Lower mount of the vacuum motor in a robot's emptying station.

- Datum: floor of the motor's housing; z up, in mm.
- Motor: stands upright, 0.95 kg, 30,000 rpm. Its lower end is 29.8 across, starts at z = 8 and widens sharply from z = 20.
- Housing: a ring on the floor, 42 inside and 3 high, concentric with the motor.
- A separate mount holds the motor's top.
- The part must centre the motor's lower end, carry its weight and keep its vibration from the housing.
- Warm, dusty exhaust air flows round it, for short runs.
- 50,000 a year.

Weight, centring and damping can all come from one block of rubber. EPDM stands the warm exhaust air, and a plain cup shape is quickly compression moulded.

The outside is 41.8 mm across and drops into the 42 mm ring, which keeps it in place without glue. A pocket 30 mm wide takes the motor's end. Its rim stands 16 mm above the floor, so it holds 8 mm of the motor and stays 4 mm below the point where the motor widens.

Under the motor lie 8 mm of rubber, with a 16 mm hole through the middle. The bearing area is then about 496 mm². With a modulus near 3 MPa, the stiffness is 3 × 496 / 8 = 186 N/mm, and 0.95 kg on it bounces at about 70 Hz. The motor turns at 500 Hz, far above that, so little of its vibration should reach the housing. The rubber's real stiffness is still to be tested.

CAD program (build123d, mm):

```python
"""Motor cushion."""

from build123d import *

WALL = 2
DRAFT = 0.6
POD_Z = (12, 88, 140)
BLOWER_Z = (22, 96, 133)
O = (0, 0)


def disc(d, at=(0, 0)):
    with BuildSketch() as sketch:
        with Locations(at):
            Circle(d / 2)
    return sketch.face()


def prism(outline, z0, z1, taper=None, on=Plane.XY, r=0, root=0):
    """The outline, drawn at z0, extruded to z1 and narrowing on its way. Faces to 3 mm go without draft. r rounds its end; root blends it into the face it stands on."""
    if taper is None:
        taper = DRAFT if abs(z1 - z0) > 3.01 else 0
    way = (0, 0, 1 if z1 > z0 else -1)
    with BuildPart() as part:
        extrude(outline, amount=abs(z1 - z0), dir=way, clean=False)
    solid = part.solid()
    if taper:
        solid = solid.draft([f for f in solid.faces() if abs(f.normal_at().Z) < 0.5], Plane(O, z_dir=way), taper)
    if r:
        solid = solid.fillet(r, solid.faces().sort_by(Axis(O, way))[-1].edges())
    if root:
        ground = Solid.extrude(Face.make_rect(1000, 1000), -Vector(way))
        standing = solid.fuse(ground)
        foot = [edge for edge in standing.edges().filter_by(Plane.XY).filter_by_position(Axis.Z, -0.01, 0.01) if edge.center().length < 500]
        solid = standing.fillet(root, foot).cut(ground).solid()
    return solid.moved(on.offset(z0).location)


def pad(outlines, z0, z1, taper=None, on=Plane.XY, mode=Mode.ADD, r=0, root=0):
    add([prism(o, z0, z1, taper, on, r, root) for o in (outlines if isinstance(outlines, list) else [outlines])], mode=mode)


def pocket(outlines, z0, z1, taper=None, on=Plane.XY, r=0, root=0):
    pad(outlines, z0, z1, taper, on, Mode.SUBTRACT, r, root)


with BuildPart() as part:
    pad(disc(41.8), 0, 16)
    pocket(disc(30), 16, BLOWER_Z[0] - POD_Z[0] - WALL)
    pocket(disc(16), 16, 0)

result = part.part
```
